The hand-sized head of an induction heater holds a transformer whose loop carries about 300 A at 1 MHz. This part closes the housing at the back, where a conduit with two hoses and a cable comes in.

- Datum: the middle of the housing's rear face.
- Housing: 70 mm wide, 106 mm high outside; opening 60 x 94 mm with 10 mm corner radii. M4 threads, 13 mm deep, at the corners of a 59 x 95 mm rectangle.
- Conduit gland: M25 x 1.5, its thread 10 mm long, its axis 28 mm above the middle. Its nut, 30 mm across flats and 3.5 mm thick, sits inside and must not turn while the gland is tightened from outside.
- Hoses and cable bend behind the opening and need at least 12 mm of free depth there.
- The part may add at most 35 mm to the head's length.
- Load: 80 N pull on the conduit.
- Flux spatter, wet gloves.
- 200 a year.

Metal so close to a 1 MHz loop would heat up, so the cap is phenolic laminate, which also insulates. It is milled, as 200 a year do not justify a mould.

The cap is 22 mm deep and hollowed to a 4 mm rear wall, which leaves 18 mm inside. The gland's thread takes 10 - 4 = 6 mm of that, so hoses and cable have just the 12 mm they need to bend in; a cap 18 mm deep would leave them only 8 mm, 4 mm too little. M4 x 30 screws reach 12.5 mm into the housing's threads. A lip of 59.7 x 93.7 mm enters the housing by 2 mm and centres the cap with 0.3 mm of play.

The hollow is 86.5 mm high for the sake of the gland's nut. Its roof lies 15.25 mm above the gland's axis. A flat of the nut, at 15 mm, fits under it, but a corner at 17.3 mm does not, so the nut cannot turn.

Pulled straight back with 80 N, the rear wall bends beside the gland with about 40 x 13 / (30 x 4² / 6) = 6.5 MPa, little for this laminate. Four screws sit in the solid corners, their heads sunk in 4.5 mm deep counterbores. The rear edges and the four long ones have 1 mm chamfers.

The part in OpenSCAD (millimetres):

```openscad
// Head cap. Its joint face is y = 0.

$fn = 96;

CLEAR_4 = 4.5;  // M4, ISO 273 medium
GLAND_HOLE = 25.2;
GLAND_NUT_FLATS = 30;
HEAD_W = 70;
HEAD_L = 151;  // leaves 12 free between the gland's thread and the joint face
HEAD_H = 106;
HEAD_EDGE = 1;
CAP_Y = 129;
GLAND_UP = 28;
ROOM_W = 60;
ROOM_H = 94;
ROOM_R = 10;
CAP_WALL = 4;
CAP_LIP = 2;
CAP_PLAY = 0.3;
CAP_ROOM = [ROOM_W - 2 * CAP_LIP, 2 * GLAND_UP + GLAND_NUT_FLATS + 0.5];  // its roof keeps the gland's nut from turning
CAP_SCREWS = [59, 95];
CAP_SINK = 4.5;
CAP_SINK_D = 7.5;

long = HEAD_L - CAP_Y;
eps = 0.01;

// The plane across the head at y: x to the right, y up, z toward the coil.
module across(y) {
    translate([0, y, 0]) rotate([90, 0, 0]) children();
}

module rounded_rectangle(size, r) {
    offset(r = r) square([size.x - 2 * r, size.y - 2 * r], center = true);
}

module outline() {
    hull() {
        square([HEAD_W - 2 * HEAD_EDGE, HEAD_H], center = true);
        square([HEAD_W, HEAD_H - 2 * HEAD_EDGE], center = true);
    }
}

module body() {
    hull() {
        across(long - HEAD_EDGE)
            linear_extrude(long - HEAD_EDGE) outline();
        across(long)
            linear_extrude(long) offset(delta = -HEAD_EDGE) outline();
    }
}

module screw_hole() {
    translate([0, 0, -eps]) {
        cylinder(d = CLEAR_4, h = long + 2 * eps);
        cylinder(d = CAP_SINK_D, h = CAP_SINK + eps);
    }
}

module cap() {
    difference() {
        union() {
            body();
            // the lip that centres it in the housing
            across(eps)
                linear_extrude(CAP_LIP + eps)
                    rounded_rectangle([ROOM_W - CAP_PLAY, ROOM_H - CAP_PLAY], ROOM_R);
        }
        across(long - CAP_WALL)
            linear_extrude(long) rounded_rectangle(CAP_ROOM, ROOM_R - CAP_LIP);
        across(long + eps)
            translate([0, GLAND_UP, 0])
                cylinder(d = GLAND_HOLE, h = CAP_WALL + 2 * eps);
        across(long)
            for (x = [-1, 1], y = [-1, 1])
                translate([x * CAP_SCREWS.x / 2, y * CAP_SCREWS.y / 2, 0])
                    screw_hole();
    }
}

cap();
```
